Granule tank under a drone, at least 12 litres, 60 a year. Datum: outlet centre at the underside, y forward, z up.

- Roof at z = 181. Eight posts with 7 mm spigots and M4 screws, at x = ±42 and ±68, y = −45 and 85, hang it from the aircraft; plates inside spread the load.
- The spreader's 117.4 mm collar enters the outlet. It is held by four M4 rivet nuts, 6 mm body, on a 136 mm circle at 45°.
- Two lids, one at each end, overlap their mouths by 6 mm. Corners (±106, 124), (±106, 182), (±56, 222), radii 14, 36, 90; the other is turned 180°.
- A servo stands beside the neck, from x = −86 outward, up to z = 34.
- Leg struts: x = ±137 at roof height, wider below.
- An aerial's tip, 13 mm thick, hangs at (111, 230), down to z = 167.

It holds 11.4 kg, and weighs 13 kg with that and the spreader, in 3 g landings. Fertiliser must slide out unaided; it slips from about 20°.

Fertiliser corrodes metal and packs into seams, so I want one seamless plastic shell. Rotation moulding in HDPE gives that from a cheap two-part mould, split along the length; the openings are routed afterwards.

The legs limit the width, so the shell is 264 mm wide and gains its volume in length, 492 mm. That holds roughly 14 litres. Lengthwise the floor falls at 30° or a little more, well past the 20° at which granules slip.

The neck stays 83 mm or less from the middle up to z = 34, which clears the servo by 3 mm. The upper corners are well rounded, and so pass the aerial.

Walls are 3 mm. At 3 g the full tank and its spreader pull with 13 x 3 x 9.81 = 383 N, and the rear posts take most: 383 x 85 / 130 / 4 = 63 N each on average. The posts' holes are 7.2 mm, so that the spigots pass through and the screws don't squeeze the soft roof. A flat ring round the 118 mm outlet keeps some granules back.

The model, in CadQuery:

```python
"""Hopper."""

import math
import cadquery as cq

HANDS = [1, -1]
SADDLE_X = (42, 68)
SADDLE_Y = (-45, 85)
POST_SPIGOT = 7
NUT_HOLE = 6
HOPPER_H = 181
HOPPER_WALL = 3
HOPPER_EDGE = 12
NECK_EDGE = 6
HOPPER = [  # height, half width, half length, fullness; the floor falls at 30 degrees, and granules slide on it from about 20
    (NECK_EDGE, 82, 82, 2), (10, 82, 83, 2), (18, 82, 94, 2), (34, 83, 121, 2.2), (48, 96, 144, 2.4), (62, 111, 167, 2.7), (78, 126, 193, 3.1),
    (104, 132, 234, 3.9), (122, 132, 244, 4.4), (140, 132, 246, 4.5), (HOPPER_H - HOPPER_EDGE, 132, 246, 4.5)]
OUTLET_D, OUTLET_CIRCLE = 118, 136
LID = [(106, 124, 14), (106, 182, 36), (56, 222, 90)]  # right half: x, y, corner radius
LID_LAP = 6


def polar(radius, angle):
    return radius * math.cos(math.radians(angle)), radius * math.sin(math.radians(angle))


def both_sides(points):
    """The right half's points, then their mirror images in reverse."""
    return [*points, *[(-x, *rest) for x, *rest in reversed(points) if x]]


def rounded_outline(corners, inset, z):
    """A wire through corners (x, y, radius), drawn in by inset."""
    face = cq.Face.makeFromWires(cq.Wire.makePolygon([cq.Vector(x, y, z) for x, y, _ in corners], close=True))
    for x, y, radius in corners:
        corner = min(face.Vertices(), key=lambda v: (v.Center() - cq.Vector(x, y, z)).Length)
        face = face.fillet2D(radius, [corner])
    return face.outerWire().offset2D(-inset)[0]


def blended(rows, x):
    """The row at x, on curves that pass through the given rows without overshoot."""
    rates = [[(v - u) / (b[0] - a[0]) for u, v in zip(a, b)] for a, b in zip(rows, rows[1:])]
    slopes = [rates[0], *([2 * p * q / (p + q) if p * q > 0 else 0 for p, q in zip(a, b)] for a, b in zip(rates, rates[1:])), rates[-1]]
    k = min(max(sum(row[0] <= x for row in rows) - 1, 0), len(rows) - 2)
    step = rows[k + 1][0] - rows[k][0]
    t = (x - rows[k][0]) / step
    return [(1 + 2 * t) * (1 - t) ** 2 * a + t * (1 - t) ** 2 * step * p + t * t * (3 - 2 * t) * b + t * t * (t - 1) * step * q
            for a, b, p, q in zip(rows[k], rows[k + 1], slopes[k], slopes[k + 1])]


SADDLE_SCREWS = [(side * x, y) for side in HANDS for y in SADDLE_Y for x in SADDLE_X]


def oval(z, width, length, fullness):
    """A level section: an ellipse at a fullness of 2, nearly square at 6."""
    turns = [(k + 0.5) * math.pi / 16 for k in range(32)]
    points = [cq.Vector(width * math.copysign(abs(math.cos(t)) ** (2 / fullness), math.cos(t)),
                        length * math.copysign(abs(math.sin(t)) ** (2 / fullness), math.sin(t)), z) for t in turns]
    return cq.Wire.assembleEdges([cq.Edge.makeSpline(points, periodic=True, parameters=list(range(33)))])


def hopper_level(z, wall):
    """The section at a height, as a ball of the wall's radius leaves it: along, across and over the corners."""
    def reaches(level):
        _, width, length, fullness = blended(HOPPER, min(max(level, HOPPER[0][0]), HOPPER[-1][0]))
        return width, length, 2 ** (1 - 1 / fullness) / math.hypot(1 / width, 1 / length)

    ball = [polar(wall, angle) for angle in range(-85, 90, 5)]
    width, length, corner = (min(reaches(z + up)[k] - out for out, up in ball) for k in range(3))
    return z, width, length, 1 / (1 - math.log2(corner * math.hypot(1 / width, 1 / length)))


def hopper_body(wall=0):
    """The hopper's outside or, with a wall, its room."""
    levels = [a[0] + (b[0] - a[0]) * k / 3 for a, b in zip(HOPPER, HOPPER[1:]) for k in range(3)] + [HOPPER[-1][0]]
    flank = [hopper_level(z, wall) for z in levels]

    def rim(row, radius, way):
        steps = [polar(radius - wall, a) for a in (0, 15, 30, 45, 60, 75, 90)]
        return [(row[0] + way * up, row[1] - radius + wall + out, row[2] - radius + wall + out, row[3]) for out, up in steps]

    neck, middle, top = (
        cq.Workplane(obj=cq.Solid.makeLoft([oval(*row) for row in rows]))
        for rows in (rim(flank[0], NECK_EDGE, -1), flank, rim(flank[-1], HOPPER_EDGE, 1)))
    return neck.union(middle).union(top)


outside, room = hopper_body(), hopper_body(HOPPER_WALL)
mouth = (
    cq.Workplane("XY", origin=(0, 0, HOPPER_H))
    .add(rounded_outline(both_sides(LID), LID_LAP, HOPPER_H))
    .toPending()
    .extrude(-2 * HOPPER_WALL)
)
spigot_holes = (
    cq.Workplane("XY", origin=(0, 0, HOPPER_H))
    .pushPoints(SADDLE_SCREWS)
    .circle((POST_SPIGOT + 0.2) / 2)
    .extrude(-2 * HOPPER_WALL)
)
outlet = cq.Workplane("XY").circle(OUTLET_D / 2).extrude(2 * HOPPER_WALL)
nut_holes = (
    cq.Workplane("XY")
    .polarArray(OUTLET_CIRCLE / 2, 45, 360, 4)
    .circle(NUT_HOLE / 2)
    .extrude(2 * HOPPER_WALL)
)

hopper = (
    outside
    .cut(room)
    .cut(mouth)
    .cut(mouth.rotate((0, 0, 0), (0, 0, 1), 180))
    .cut(spigot_holes)
    .cut(outlet)
    .cut(nut_holes)
)

result = hopper
```
